Design the grip and frame of a one-hand stepper pipette. Heights are from its foot, distances from the drive axis, in mm.

- Syringe flange, 26 across, 4.5 thick: enters from the front, rests at 4, centred 2.5 forward; its spring needs 0.5 above, and a window in each side, 1.5 forward, for a tab 4.8 wide.
- Piston holder, 20 wide: rises 49.5, stops at 96.5. Its rack, 12 wide and 3 thick, rises with it past the cam; the rack's front face, 13.7 forward, must run straight.
- Clamp lever, pivot at 30.5, 2.5 forward: unless shut, its shoulders reach past 8.1 forward and must block filling.
- Slider block, 8.6 wide: runs through the front; lower stop at 91.
- Dose cam, 20.4 across: turns at 98.7 on a 4.2 journal.
- Pawl carrier, 21 wide: slides above without turning.
- Dial sleeve: seats at 168.4, screws 13.4 either side.
- Cap: seats at 166.8, four barbs 0.8 high.

Thumb pushes reach 60 N. Grip width, at most 30. Detergent, 4 to 40 °C. Our moulds have no lifters. 10,000 a year.

The body must guide a straight rack, hold the syringe and still fit the hand. I mould it in ABS in one piece, because a seam would run through the rack's guides and the flange's groove.

Long cores from each end meet at a 2.2 mm shelf, which carries the cam and stops the holder. The bore is 22 mm wide at its ends, so 2 mm walls there give a 26 mm grip, or 26.8 mm over its ribs.

Draft of 0.55° over 96.5 mm moves a wall by 0.93 mm, and a rack guided by it would lean. The lower rails therefore have narrow lands without draft.

The flange rests in a 5 mm groove. Two ribs block the lever's shoulders until about 5° from shut. The head overhangs the grip's back by 15.5 mm, so a finger can take the thumb's push. The groove for the cap's barbs is milled, as the moulds have no lifters.

CAD program (build123d, mm):

```python
"""Body."""

from functools import cache
from math import acos, atan2, cos, degrees, radians, sin, tan
from build123d import *

DRAFT = 0.6
BORE_DRAFT = 0.55
BACK_X, HALF, FRONT, WALL = -2.5, 13, 20, 2
GRIP = (BACK_X - HALF, HALF, FRONT, HALF, 3)
BORE = (BACK_X - HALF + WALL, HALF - WALL, FRONT - WALL, HALF - WALL, 1.5)
RIM = (-31, 18, 24.5, 24.5, 23.5)
NECK_Z, RIM_Z, RIM_TOP = 154, 166.3, 168.5
FLARE = [(NECK_Z, GRIP), (157.5, (-16.3, 13.3, 20, 13.6, 4)), (160.5, (-18.5, 14, 20.4, 15.3, 7)), (162.7, (-22, 15.2, 21.2, 18, 12)),
         (164, (-26, 16.4, 22.2, 21, 17.5)), (165, (-29.5, 17.3, 23.6, 23.4, 22)), (RIM_Z, RIM)]
CAP_Z, CAP_INSET, CATCH_INSET, CATCH_HEIGHT = 166.8, 1.95, 1, 1  # the cap's seat and the groove over it
FUNNEL = [(NECK_Z, BORE), (158, (-14.3, 11.3, 18.2, 11.8, 2.4)), (162, (-17, 12.2, 18.8, 13.8, 5.5)), (164.7, (-21, 13.8, 19.8, 16.8, 11)),
          (CAP_Z, (-26.5, 15, 21, 20.3, 17))]
RIBS, RIB_Z, RIB_PITCH, RIB_R, RIB_HEIGHT, RIB_END = 16, 57, 6.3, 3, 0.4, 1
COLLAR_HALF, COLLAR_TOP = 15.2, 14
MOUTH_X, MOUTH_Z, MOUTH_SLOPE = 10, 33, 29
SLOT_WIDTH, LEVER_SLOT_TOP, SLIDER_SLOT = 9.2, 74.5, (91, 156)
WINDOW_X, WINDOW_WIDTH, WINDOW_SILL, WINDOW_TOP = (1.5, -10), 5.4, 4.7, 10.1
LEDGE_Z, GROOVE_TOP, LEDGE_LEAD = 4, 9, 1
SHELF_Z, SHELF_TOP, SHELF_FILLET = 96.5, 98.7, 1.2
RAIL_Y, RAIL_THICK, RAIL_TOP = 5.4, 1.8, 116
LOCK_X = 8.1
LOCK_Y = 8.45
LOCK_THICK = 2.6
LOCK_R = 10.5
BOSS_Y, BOSS_TOP, SCREW_D, PILOT_D = 13.4, 168.4, 2.2, 1.75
JOURNAL_R = 2.1
RACK_X = 10.7
RACK_WIDTH = 12
RACK_THICK = 3
SYRINGE_X = 2.5
PIVOT_Z = 30.5
BAND_HALF = 12
BAND_BOW = 0.55
BAND_PATH = [(-8.1, 0), (-3.7, -BAND_BOW), (2.7, -BAND_BOW), (7.1, 0)]  # about the syringe's axis
FLANGE_R = 13


def lean(length, angle=DRAFT):
    return length * tan(radians(angle))


def polar(r, angle):
    return Vector(r * cos(radians(angle)), r * sin(radians(angle)))


RACK_FRONT = RACK_X + RACK_THICK
RAIL_X = RACK_FRONT + 0.05


def outline(sizes, z=0, inset=0):
    """A round back, two straight flanks, two corners and a flat front."""
    back, back_r, front, half, corner = sizes
    rear, fore = Vector(back + back_r, 0), Vector(front - corner, half - corner)
    flank = degrees(atan2(fore.Y, fore.X - rear.X) + acos((back_r - corner) / (fore - rear).length))
    a, b = rear + polar(back_r - inset, flank), rear + polar(back_r - inset, 180)
    c, d, e = (fore + polar(corner - inset, angle) for angle in (flank, flank / 2, 0))
    f, g, h, i = (Vector(p.X, -p.Y) for p in (e, d, c, a))
    edges = [Edge.make_line(f, e), Edge.make_three_point_arc(e, d, c), Edge.make_line(c, a),
             Edge.make_three_point_arc(a, b, i), Edge.make_line(i, h), Edge.make_three_point_arc(h, g, f)]
    return Face(Wire(edges)).moved(Pos(0, 0, z))


def drafted(sketch, ahead, behind=0, angle=DRAFT):
    """A sketch on a parting plane, drawn out from it one or both ways, with draft."""
    solids = []
    for face in sketch.faces():
        for way, depth in ((face.normal_at(), ahead), (-face.normal_at(), behind)):
            if depth:
                prism = Solid.extrude(face, way * depth)
                sides = [f for f in prism.faces() if abs(f.normal_at().dot(way)) < 0.5]
                solids.append(prism.draft(sides, Plane(face.center(), z_dir=way), angle))
    return solids


@cache
def mouth():
    """The front is cut away below the slots, for the syringe and the lever."""
    with BuildPart() as cut:
        with BuildSketch(Plane.XZ):
            Polygon((MOUTH_X, -1), (MOUTH_X + 15, -1), (MOUTH_X + 15, MOUTH_Z + lean(15, MOUTH_SLOPE)), (MOUTH_X, MOUTH_Z), align=None)
        extrude(amount=20, both=True)
    return cut.part


@cache
def grip_rib():
    """One rib round the back; only its crest stands above the wall."""
    r = HALF + RIB_HEIGHT - RIB_R
    with BuildPart() as rib:
        with BuildSketch(Plane.YZ.offset(BACK_X)):
            with Locations((r, 0)):
                Circle(RIB_R)
        revolve(axis=Axis((BACK_X, 0, 0), (0, 0, 1)), revolution_arc=180)
        for y in (r, -r):
            with BuildSketch(Plane.XZ.offset(-y)):
                with BuildLine():
                    Polyline((RIB_END, RIB_R), (BACK_X, RIB_R), (BACK_X, 0), (RIB_END + RIB_R, 0))
                    RadiusArc((RIB_END, RIB_R), (RIB_END + RIB_R, 0), RIB_R)
                make_face()
            revolve(axis=Axis((0, y, 0), (1, 0, 0)))
    return rib.part


@cache
def body_skin():
    with BuildPart() as skin:
        extrude(outline((BACK_X - COLLAR_HALF, COLLAR_HALF, FRONT, COLLAR_HALF, 3)), COLLAR_TOP)
        chamfer(skin.edges().group_by(Axis.Z)[-1], COLLAR_HALF - HALF)
        extrude(outline((BACK_X - COLLAR_HALF, COLLAR_HALF, MOUTH_X, COLLAR_HALF, 1.2)), COLLAR_TOP, mode=Mode.INTERSECT)
        fillet(skin.edges().group_by(Axis.Z)[0], 1)
        extrude(outline(GRIP, WINDOW_TOP + 1), NECK_Z - WINDOW_TOP - 1)
        add(mouth(), mode=Mode.SUBTRACT)
        loft([outline(sizes, z) for z, sizes in FLARE])
        extrude(outline(RIM, RIM_Z), RIM_TOP - RIM_Z)
        fillet(skin.edges().group_by(Axis.Z)[-1], 0.8)
        with Locations([(0, 0, RIB_Z + k * RIB_PITCH) for k in range(RIBS)]):
            add(grip_rib())
    return skin.part


@cache
def upper_rails():
    with BuildPart() as ribs:
        with BuildSketch(Plane.XY.offset(SHELF_TOP)):
            with Locations((RAIL_X, RAIL_Y), (RAIL_X, -RAIL_Y)):
                Rectangle(6, RAIL_THICK, align=(Align.MIN, Align.CENTER))
        extrude(amount=RAIL_TOP - SHELF_TOP, taper=BORE_DRAFT)
    return ribs.part


@cache
def lower_ribs():
    """On each side, a lock rib that only a shut lever passes, and a rail whose narrow land has no draft, so that the rack runs straight."""
    taper = lean(SHELF_Z, BORE_DRAFT)
    with BuildPart() as ribs:
        for x, y, length, width, recedes in ((LOCK_X, LOCK_Y, LOCK_THICK, HALF - LOCK_Y, taper), (RAIL_X, RAIL_Y - RAIL_THICK / 2, 7, RAIL_THICK, 0)):
            for z, corner, less in ((SHELF_Z, (x, y), 0), (0, (x + recedes, y + taper), 2 * taper)):
                with BuildSketch(Plane.XY.offset(z)):
                    with Locations(corner):
                        Rectangle(length - less, width - less, align=Align.MIN)
            loft(ruled=True)
        with BuildSketch(Plane.XZ):
            with Locations((LOCK_X, 0)):
                Rectangle(3 * LOCK_THICK, PIVOT_Z, align=(Align.CENTER, Align.MIN))
            with Locations((SYRINGE_X, PIVOT_Z)):
                Circle(LOCK_R, mode=Mode.SUBTRACT)
        extrude(amount=-2 * HALF, mode=Mode.SUBTRACT)
        add(mouth(), mode=Mode.SUBTRACT)
        mirror(about=Plane.XZ)
    return ribs.part


def grip_bore(start, shelf):
    """It narrows toward the shelf, and its back and flanks are rounded into it."""
    reach = max(shelf - start, 0), max(start - shelf, 0)
    with BuildPart() as bore:
        add(drafted(outline((*BORE[:2], 2 * FRONT, BORE[3], 3), start), *reach, BORE_DRAFT))
        fillet(bore.edges().filter_by_position(Axis.Z, shelf - 0.1, shelf + 0.1), SHELF_FILLET)
        add(drafted(outline(BORE, start), *reach, BORE_DRAFT), mode=Mode.INTERSECT)
    return bore.part


@cache
def upper_room():
    """From the shelf to the cap's seat, with the shelf's openings."""
    with BuildPart() as room:
        add(grip_bore(NECK_Z, SHELF_TOP))
        loft([outline(sizes, z) for z, sizes in FUNNEL])
        extrude(outline(RIM, CAP_Z, CAP_INSET - 0.12), RIM_TOP - CAP_Z)
        add(upper_rails(), mode=Mode.SUBTRACT)
        with Locations((0, BOSS_Y, BOSS_TOP), (0, -BOSS_Y, BOSS_TOP)):
            Cone(SCREW_D + lean(14), SCREW_D, 14, align=(Align.CENTER, Align.CENTER, Align.MAX), mode=Mode.SUBTRACT)
            Cone(PILOT_D / 2 - lean(6.8), PILOT_D / 2, 6.8, align=(Align.CENTER, Align.CENTER, Align.MAX))
        with BuildSketch(Plane.XY.offset(SHELF_Z)):
            Circle(JOURNAL_R + 0.1)
            with Locations((RACK_X - 0.6, 0)):  # clear of the teeth
                Rectangle(RACK_THICK + 0.65, RACK_WIDTH + 0.3, align=(Align.MIN, Align.CENTER))
                Rectangle(7.05, 2 * RAIL_Y - RAIL_THICK, align=(Align.MIN, Align.CENTER))
        extrude(amount=SHELF_TOP - SHELF_Z)
    return room.part


@cache
def lower_room():
    with BuildPart() as room:
        add(grip_bore(0, SHELF_Z))
        add(lower_ribs(), mode=Mode.SUBTRACT)
    return room.part


@cache
def front_openings():
    """The slots for slider and lever, and the groove that takes the syringe's flange."""
    with BuildPart() as cuts:
        for low, high in (SLIDER_SLOT, (MOUTH_Z, LEVER_SLOT_TOP)):
            with BuildSketch(Plane.XY.offset(low)):
                with Locations((FRONT - 4, 0)):
                    Trapezoid(SLOT_WIDTH + 0.5, 6, 87.5, rotation=90, align=(Align.CENTER, Align.MAX))
            extrude(amount=high - low)
        with BuildSketch(Plane.XY.offset(LEDGE_Z)):
            with Locations((SYRINGE_X + 0.2, 0)):
                Circle(FLANGE_R + 0.2)
                Trapezoid(2 * (FLANGE_R + 0.2 + lean(10, 5)), 10, 85, rotation=90, align=(Align.CENTER, Align.MAX))
        extrude(amount=GROOVE_TOP - LEDGE_Z)
        with BuildSketch(Plane.XZ):  # lead-in to the ledges
            with Locations((MOUTH_X, LEDGE_Z)):
                Polygon((-LEDGE_LEAD, 0), (1, -LEDGE_LEAD - 1), (1, 0), align=None)
        extrude(amount=FLANGE_R + 0.5, both=True)
        with BuildSketch(Plane.YZ.offset(SYRINGE_X)):  # room for the back of the flange spring
            with Locations((0, GROOVE_TOP)):
                Rectangle(2 * BAND_HALF + 0.4, 1.2, align=(Align.CENTER, Align.MAX))
        extrude(amount=BAND_PATH[0][0] - 0.4)
    return cuts.part


@cache
def collar_windows():
    with BuildPart() as cuts:
        for side in (1, -1):
            for x, depth in zip(WINDOW_X, (6, 13)):
                with BuildSketch(Plane((x, side * (COLLAR_HALF + 0.5), (WINDOW_SILL + WINDOW_TOP) / 2), x_dir=(1, 0, 0), z_dir=(0, -side, 0))):
                    Rectangle(WINDOW_WIDTH, WINDOW_TOP - WINDOW_SILL)
                extrude(amount=depth, taper=1)
    return cuts.part


with BuildPart() as body:
    add(body_skin())
    for room in (upper_room(), lower_room(), front_openings(), collar_windows()):
        add(room, mode=Mode.SUBTRACT)
    extrude(outline(RIM, CAP_Z, CATCH_INSET) - outline(RIM, CAP_Z, CAP_INSET), CATCH_HEIGHT, mode=Mode.SUBTRACT)  # groove for the cap's barbs

result = body.part
```
